The housing tilts ±140° in a fork 68 mm wide inside and carries the tool's reducer. The origin is where the tilt axis (y) and tool axis (x) cross.

- y = -23 mm: the tilt reducer's output face, with a 16 mm spigot, 6 long, and its own O-ring round that. On a 30 circle it has six M4 threads and two opposite slots for 5 mm dowels. Peak 51 N m. Its screws can only be reached from +y.
- y = -32 to -28: a shaft seal, 72 mm outside.
- y = 31: a bearing carrier with a 42 mm spigot and six M3 on a 51 circle.
- x = 60: the tool reducer, with a 46 mm pilot, its own O-ring round that, a 28 mm tail and eight M3 on a 55 circle.
- Zeros: a 4 mm pin comes through the tool flange at y = -24.7, z = 24.7, and the fork's left side has a notch on top at x = 0.

A mitre gear pair runs in grease at the centre. The load is 10 kg, 200 mm out. The fork's root is at x = -121. Coolant mist. 400 a year.

Two gear axes must cross accurately inside a grease-tight box, so this is one casting, machined inside. I use A356-T6, sand cast, as it rides at the end of the arm.

The body is 64 mm wide, which leaves 2 mm to each side of the fork. A 42 mm bore enters from the left and ends at an 8 mm web against the tilt reducer. Through it a key reaches six M4 screws, whose washers sit in pockets that leave 5 mm of web under them. Two 5 mm dowels carry the torque: 51 / 0.030 = 1,700 N each, or 49 MPa over 7 mm of hole.

The 42 mm seat and the 16 mm pilot make the tilt axis, so they are bored in one clamping, and the rest is milled from them. From the front, a 46 mm seat and a 29 mm bore meet the first bore, which makes room for the gears.

An O-ring groove at the left seat, the reducers' own O-rings and two plugged ports keep the grease in, and the ports let it be changed. The six M4 holes leave the web outside the 16 mm spigot's O-ring, so their screws go in with thread locker, also under heads and washers, to seal them.

The part in CadQuery (millimetres):

```python
"""Wrist housing."""

import math
import cadquery as cq

DRAFT = 1.5
STOCK = 3  # on cast faces that are machined
LEAD = 0.5  # lead-in chamfer
PIN_TIGHT = 0.03
SQUEEZE = 0.8  # share of its height that an O-ring or gasket keeps
PITCH = {3: 0.5, 8: 1}
CLEAR = {4: 4.5}


def under(z, x=0, y=0):
    return cq.Plane((x, y, z), (1, 0, 0), (0, 0, -1))


def right(y, x=0, z=0):
    return cq.Plane((x, y, z), (1, 0, 0), (0, -1, 0))


def left(y, x=0, z=0):
    return cq.Plane((x, y, z), (1, 0, 0), (0, 1, 0))


def front(x, y=0, z=0):
    return cq.Plane((x, y, z), (0, 1, 0), (1, 0, 0))


def polar(r, angle):
    return r * math.cos(math.radians(angle)), r * math.sin(math.radians(angle))


def ring(circle, count, start=0):
    return [polar(circle / 2, start + 360 * k / count) for k in range(count)]


MIDDLE = [(0, 0)]


def revolved(points, plane, spots=MIDDLE):
    """The solids that points (radius, z) sweep about the plane's normal, one at each spot."""
    solid = cq.Workplane("XZ").polyline(points).close().revolve(360, (0, 0, 0), (0, 1, 0)).val()
    return cq.Workplane().newObject(
        [solid.moved(plane.location * cq.Location((x, y, 0))) for x, y in spots]
    )


def seat(plane, d, depth, lead=LEAD):
    """A bored seat under its mouth."""
    mouth = [(d / 2, -lead), (d / 2 + lead + 0.2, 0.2)] if lead else [(d / 2, 0.2)]
    return revolved([(0, -depth), (d / 2, -depth), *mouth, (0, 0.2)], plane)


def stepped(plane, spots, d, depth, core, drilled):
    """Holes drilled with the core diameter, then tapped or reamed to depth."""
    r, core = d / 2, core / 2
    return revolved(
        [(0, -drilled - 0.6 * core), (core, -drilled), (core, -depth), (r, -depth), (r, 1), (0, 1)],
        plane,
        spots,
    )


def tapped(plane, spots, m, depth, drilled):
    return stepped(plane, spots, m, depth, m - PITCH[m], drilled)


def drilled(plane, spots, d, depth):
    return cq.Workplane(plane).pushPoints(spots).circle(d / 2).extrude(-depth)


J5_SPIGOT = 16
J6_PILOT = 46
J5_SEAL = (65, 72, 4)
PLAIN_WASHER = (4.3, 9, 0.8)
J5_DOWEL = (5, 14, 7)

CHEEK = 48
J5_MARK_Z = 46
WRIST_HALF, J6_SEAT, CROSS_BORE = 32, 60, 42
WRIST_SIDE = [  # corners (x, z, radius)
    (-50, -47, 24),
    (22, -47, 40),
    (J6_SEAT + STOCK + 1, -32, 6),
    (J6_SEAT + STOCK + 1, 32, 6),
    (22, 47, 40),
    (-50, 47, 24),
]
J5_OUT = 25 - CHEEK
TRUNNION_Y = WRIST_HALF - 1
J5_CIRCLE, J5_WEB, J5_UNDER_WASHER = ring(30, 8), 8, 5  # two opposite places take dowels
J5_DOWEL_SPOTS = J5_CIRCLE[::4]
J5_SCREW_SPOTS = [s for s in J5_CIRCLE if s not in J5_DOWEL_SPOTS]
RING_CORD = 1.5
GLAND_DEPTH = SQUEEZE * RING_CORD

# the casting
side = cq.Sketch().polygon([(x, z) for x, z, _ in WRIST_SIDE + WRIST_SIDE[:1]])
for x, z, r in WRIST_SIDE:
    side = side.reset().vertices(cq.selectors.NearestToPointSelector((x, z, 0))).fillet(r)
side = side.reset()

wrist = (
    cq.Workplane(right(0))
    .placeSketch(side)
    .extrude(WRIST_HALF, taper=DRAFT)
    .faces("<Y")
    .edges()
    .fillet(4)
)
open_half = (
    cq.Workplane(left(0))
    .placeSketch(side)
    .extrude(WRIST_HALF + STOCK, taper=DRAFT)
    .faces(">Y")
    .edges()
    .fillet(10)
)
wrist = wrist.union(open_half)

# machined faces
wrist = wrist.cut(cq.Workplane(left(WRIST_HALF)).rect(160, 120).extrude(STOCK + 1))
wrist = wrist.cut(cq.Workplane(front(J6_SEAT)).rect(84, 84).extrude(STOCK + 2))

# the trunnion's seat and the reducer's pilot, which make the J5 axis, are bored in one clamping with the datum face
wrist = (
    wrist.cut(cq.Workplane(left(TRUNNION_Y)).circle(68 / 2).extrude(2))
    .cut(seat(left(TRUNNION_Y), CROSS_BORE + 3 * RING_CORD - 0.5, GLAND_DEPTH, lead=0))
    .cut(seat(left(TRUNNION_Y - GLAND_DEPTH), CROSS_BORE, TRUNNION_Y - J5_OUT - J5_WEB - GLAND_DEPTH))
    .cut(seat(left(J5_OUT + J5_WEB), J5_SPIGOT, J5_WEB + 1))
    .cut(tapped(left(TRUNNION_Y), ring(51, 6, 30), 3, 9, 10))
)

# J5's seal and output flange
wrist = (
    wrist.cut(seat(right(-WRIST_HALF), J5_SEAL[1], J5_SEAL[2]))
    .cut(seat(right(J5_SEAL[2] - WRIST_HALF), 68, 7 - J5_SEAL[2], lead=0))
    .cut(seat(right(7 - WRIST_HALF), 51, 2, lead=0))
    .cut(drilled(left(J5_OUT + J5_WEB), J5_SCREW_SPOTS, PLAIN_WASHER[1] + 1, J5_WEB - J5_UNDER_WASHER))
    .cut(drilled(right(J5_OUT), J5_SCREW_SPOTS, CLEAR[4], J5_UNDER_WASHER))
    .cut(drilled(right(J5_OUT), J5_DOWEL_SPOTS, J5_DOWEL[0] - PIN_TIGHT, J5_WEB))
)

# J6's seat
wrist = (
    wrist.cut(seat(front(J6_SEAT), J6_PILOT, 13))
    .cut(seat(front(J6_SEAT - 13), 29, 34, lead=0))
    .cut(tapped(front(J6_SEAT), ring(55, 8, 22.5), 3, 7, 8))
    # a 4 mm pin drops through the flange into this hole at J6's zero
    .cut(stepped(front(J6_SEAT), [polar(35, 135)], 4, 6, 3.8, 8))
)

# J5's zero mark
MARK_START, MARK_STOP, MARK_DEPTH = WRIST_HALF - 12, WRIST_HALF + 1, 1.5
mark_length = MARK_STOP - MARK_START
mark_width = 2 * (MARK_DEPTH + 2) + 0.1
mark = (
    cq.Workplane(
        cq.Plane((0, (MARK_START + MARK_STOP) / 2, J5_MARK_Z - MARK_DEPTH), (0, 1, 0), (0, 0, 1))
    )
    .slot2D(mark_length + 0.1, 0.1)
    .workplane(offset=MARK_DEPTH + 2)
    .slot2D(mark_length + mark_width, mark_width)
    .loft()
)
wrist = wrist.cut(mark)

# grease in and out for the mitre gears, with DIN 906 M8x1 plugs
for y in (-8, 16):
    wrist = wrist.cut(tapped(under(-47, 0, y), MIDDLE, 8, 10, 30))

result = wrist
```
